A robot charges through two flat contacts set in a plastic block on its steel skin, and behind each contact something must lead 25 A, fused at 40 A, to a cable lug. An M6 screw runs from the contact through the block to a nut behind the lug. Under the contact the block is 6.53 mm thick with a 10.2 mm hole; behind it, the skin is 1.9 mm thick with a 24 mm hole, and the lug, 12 mm across, must stay at least 5 mm inside the skin. The screw must stay tight although plastic creeps. The yearly need is 400.

If the screw squeezed the block, the joint would loosen as the plastic gave way. The sleeve therefore carries both clamping force and current: contact, sleeve and lug press metal to metal.

Its stem is 10 mm thick and 6.63 mm long, 0.1 mm more than the plastic under the contact, so the block is held but never clamped. A head 15 mm across keeps the contact from being pulled out of the block and gives the whole lug a flat seat. The head is 8 mm long, which sets the lug about 6 mm inside the skin, and the 24 mm hole leaves 4.5 mm of air around it.

With a 6.6 mm bore, the stem has 44 mm² of copper, so 40 A is under 1 A/mm². It is turned from copper bar, with edges broken 0.3 mm.

The part in FreeCAD (millimetres):

```python
"""Contact sleeve. Carries the current and the screw's preload from contact to lug, so that no plastic is clamped"""

import FreeCAD as App
import Part
from FreeCAD import Vector

PLATE_10 = 9.53
CLEAR = {3: 3.4, 4: 4.5, 5: 5.5, 6: 6.6, 8: 9, 10: 11, 12: 13.5}
LEAD_IN = 0.5
CHARGE_BLOCK = (140, 46, PLATE_10)
CONTACT_SUNK = 3
SLEEVE_D = 10
SLEEVE_HEAD = (15, 8)
SLEEVE_PLAY = 0.1


def outline_of(outside, inside=(), lead=LEAD_IN):
    """Half section of a round piece as (radius, z) points. outside and inside: (diameter, length) steps from z = 0 up. Outer corners are chamfered."""

    def steps(rows):
        z, points = 0, []
        for d, length in rows:
            points += [(d / 2, z), (d / 2, z + length)]
            z += length
        return points

    rising = steps(outside)
    corners = rising + steps(inside or [(0, rising[-1][1])])[::-1]
    points = []
    for before, here, after in zip(corners[-1:] + corners[:-1], corners, corners[1:] + corners[:1]):
        back, on = Vector(*before) - Vector(*here), Vector(*after) - Vector(*here)
        cut = min(lead, 0.4 * back.Length, 0.4 * on.Length)
        if cut and here[0] and on.cross(back).z > 0:
            points += [tuple(Vector(*here) + way.normalize() * cut)[:2] for way in (back, on)]
        else:
            points.append(here)
    return points


def section_of(outside, inside=(), lead=LEAD_IN, z=0):
    """That half section as a face to revolve about z."""
    points = [Vector(r, 0, h + z) for r, h in outline_of(outside, inside, lead)]
    return Part.Face(Part.makePolygon(points + points[:1]))


SLEEVE_STEPS = [SLEEVE_HEAD, (SLEEVE_D, CHARGE_BLOCK[2] - CONTACT_SUNK + SLEEVE_PLAY)], [(CLEAR[6], SLEEVE_HEAD[1] + CHARGE_BLOCK[2] - CONTACT_SUNK + SLEEVE_PLAY)]

sleeve = section_of(*SLEEVE_STEPS, lead=0.3).revolve(Vector(0, 0, 0), Vector(0, 0, 1), 360)

result = sleeve
Part.show(result)
```
